A quadcopter's pilot sees through a small nose camera, set by hand anywhere from level to at least 40° up. This part holds it and shields the lens in a nose-down landing.

- It stands between two plates 32 mm apart, on two 6 mm posts 34 mm apart that also join the plates. It must not rattle.
- Both plates end 6 mm ahead of the posts. The upper one has a notch 22 mm wide, open to the front from 1 mm ahead of the tilt axis, through which the lens rises.
- The camera's tilt axis lies 20 mm behind the posts and 18 mm above the lower plate.
- The camera weighs 11 g, is 19 mm wide and has an M2 thread in each side. Its lens, in a hood 18 mm across, reaches 29 mm ahead of the axis.
- Each side takes a shoulder screw (shoulder 3 x 4 mm) and a wave spring 6 mm across, which gives 15 N when 1 mm high.
- The hood needs a rest in the level position.
- Outdoors, in full sun; 10,000 a year.

Sleeves, cheeks and guard in one piece suit a moulding, in black PA6-GF30 stabilised against sunlight.

Two sleeves slide over the posts. They are 30.5 mm high, which leaves 1.5 mm for a squeezed O-ring of 2 mm cord on each, so nothing rattles. The bores widen downward from 6.4 mm, which gives draft and leads them on.

From each sleeve a cheek runs back to the tilt axis. The spring's seat on it lies 3 mm from the camera's side, so the 4 mm shoulder leaves 1 mm for the spring. Two springs of 15 N, at a friction of 0.2 and a radius of 2.3 mm, hold 14 N mm. The camera, with its weight at most 20 mm out, needs about 2.

The chin guard reaches 22 mm ahead of the posts, 13 mm past the lens. A ridge on it, 9 mm high, is the hood's rest. It is cored from below to a wall of 2.2 to 2.8 mm, but of about 4.4 mm at the sloping flanks, which may show sink marks. Two slides form the spring seats and holes.

The part in build123d (millimetres):

```python
"""Camera mount. The nose points to -y, and the posts stand at y = -143.

z = 0 is the lower plate's top; the height in CAMERA_AT counts from that plate's underside, 3 mm lower.
"""

from math import radians, tan
from build123d import *

PLATE = 3
BAY = 32
POCKET_PLAY = 0.3
DRAFT = 1
RIB_DRAFT = 0.5
SHUT_OFF = 3
NOSE_Y = -149
NOSE_W = 46
NOSE_POST = (17, -143)
STANDOFF_D = 6
CAMERA_AT = (0, -123, 21)
CAMERA_W = 19
HOOD_D = 18
CAMERA_SHOULDER = (3, 4, 4)  # shoulder screw: the shoulder's diameter and length, the thread's length
MOUNT_GAP = 1.5
SLEEVE_H = BAY - MOUNT_GAP
SLEEVE_BORE = STANDOFF_D + 0.4
NOSE_SLEEVE = 12
NOSE_CHEEK, NOSE_CHEEK_Y, CHIN_Y, CHIN_W, CHIN_LIP = 3, -114, -163, 40, 2
MOUNT_WALL, CHEEK_SEAT_D = 2.2, 8  # the guard is cored from below
SIDES = (-1, 1)


def both(*places):
    return [(side * x, y) for x, y in places for side in SIDES]


def outline(corners):
    """A polygon of (x, y) or (x, y, corner radius)."""
    with BuildSketch() as sketch:
        with BuildLine():
            Polyline(*[c[:2] for c in corners], close=True)
        make_face()
        for x, y, r in (c for c in corners if len(c) > 2):
            fillet(sketch.vertices().sort_by_distance((x, y, 0))[0], r)
    return sketch.sketch


def mirrored(half):
    return [*half, *[(-c[0], *c[1:]) for c in reversed(half) if c[0]]]


def turned(profile):
    with BuildPart() as piece:
        revolve(Plane.XZ * outline(profile), Axis.Z)
    return piece.part


def oblong(x0, x1, y0, y1, r):
    return outline([(x0, y0, r), (x1, y0, r), (x1, y1, r), (x0, y1, r)])


def lean(height, angle=DRAFT):
    return height * tan(radians(angle))


def drafted(sketch, start, end, angle=DRAFT):
    """A prism from one height to another, which narrows by its draft on the way."""
    foot = Plane((0, 0, start), z_dir=(0, 0, end - start))
    prism = Solid.extrude(sketch.face().moved(Location((0, 0, start))), (0, 0, end - start))
    return prism.draft(prism.faces().sort_by(Axis.Z)[1:-1], foot, angle)


def peg(d, start, way, length, angle=DRAFT):
    return Solid.make_cone(d / 2, d / 2 - lean(length, angle), length, Plane(start, z_dir=way))


def slab(x0, x1, y0, y1, z0, z1):
    return Solid.make_box(abs(x1 - x0), abs(y1 - y0), abs(z1 - z0), Plane((min(x0, x1), min(y0, y1), min(z0, z1))))


def rod(d, start, way, length):
    return Solid.make_cylinder(d / 2, length, Plane(start, z_dir=way))


def chin(wall):
    """The chin guard, a flared scoop with a round ridge on which the lens rests; with a wall, the room under it."""
    rest, back, ridge = CAMERA_AT[2] - PLATE - HOOD_D / 2, NOSE_POST[1] + 3, NOSE_Y + 4 - CHIN_Y
    lip, side = CHIN_LIP - 0.9 * wall, 2 * wall
    foot = outline(mirrored([(NOSE_POST[0] - 2 - side, back - wall), (CHIN_W / 2 - side, CHIN_Y + wall, 2.5)]))
    crest = outline(mirrored([(NOSE_POST[0] - 5 - side, back - wall - lean(rest, SHUT_OFF)), (HOOD_D / 2 - side, NOSE_Y - 1 + wall / 2, 1)]))
    with BuildPart() as guard:
        loft([Plane.XY.offset(-CHIN_LIP) * foot, Plane.XY.offset(lip) * foot, Plane.XY.offset(rest - wall) * crest], ruled=True)
        with Locations((0, NOSE_Y + 2)):
            add(turned([(0, -CHIN_LIP), (ridge - wall, -CHIN_LIP), (ridge - wall, lip), (5 - wall / 2, rest - wall), (0, rest - wall)]))
        add(drafted(oblong(-CHIN_W, CHIN_W, back - wall - lean(rest, SHUT_OFF), 0, 1), rest, -CHIN_LIP, SHUT_OFF), mode=Mode.SUBTRACT)
        if wall:
            add([peg(NOSE_SLEEVE + 1, (x, y, rest), (0, 0, -1), rest + CHIN_LIP) for x, y in both(NOSE_POST)], mode=Mode.SUBTRACT)
    return guard.part


def sleeve_bores(post):
    """They widen downward, which leads them over the standoffs."""
    return [peg(SLEEVE_BORE + 2 * lean(SLEEVE_H, RIB_DRAFT), (x, y, 0), (0, 0, 1), SLEEVE_H, RIB_DRAFT) for x, y in both(post)]


def cheek_seat(side):
    """The wave spring's flat seat on a cheek, and the hole for the camera's screw."""
    y, z, seat = CAMERA_AT[1], CAMERA_AT[2] - PLATE, side * (CAMERA_W / 2 + NOSE_CHEEK)
    return [rod(CHEEK_SEAT_D, (seat, y, z), (side, 0, 0), NOSE_W), rod(CAMERA_SHOULDER[0] + POCKET_PLAY, (seat, y, z), (-side, 0, 0), NOSE_CHEEK + 1)]


inside, outside = CAMERA_W / 2, CAMERA_W / 2 + NOSE_CHEEK + POCKET_PLAY
with BuildSketch() as cheek:
    with Locations(NOSE_POST):
        Circle(NOSE_SLEEVE / 2 + lean(SLEEVE_H / 2, RIB_DRAFT))
    add(oblong(inside, outside, NOSE_POST[1] - 2, NOSE_CHEEK_Y, 1))
    fillet(cheek.vertices().sort_by_distance((outside, NOSE_POST[1] + NOSE_SLEEVE / 2))[0], 1.5)
with BuildPart() as mount:
    add(drafted(cheek.sketch, 0, SLEEVE_H, RIB_DRAFT))
    mirror(about=Plane.YZ)
    add(chin(0))
    add([chin(MOUNT_WALL), slab(-CHIN_W, CHIN_W, 2 * CHIN_Y, 0, -BAY, 0)], mode=Mode.SUBTRACT)
    add(sleeve_bores(NOSE_POST), mode=Mode.SUBTRACT)
    for side in SIDES:
        add(cheek_seat(side), mode=Mode.SUBTRACT)

result = mount.part
```
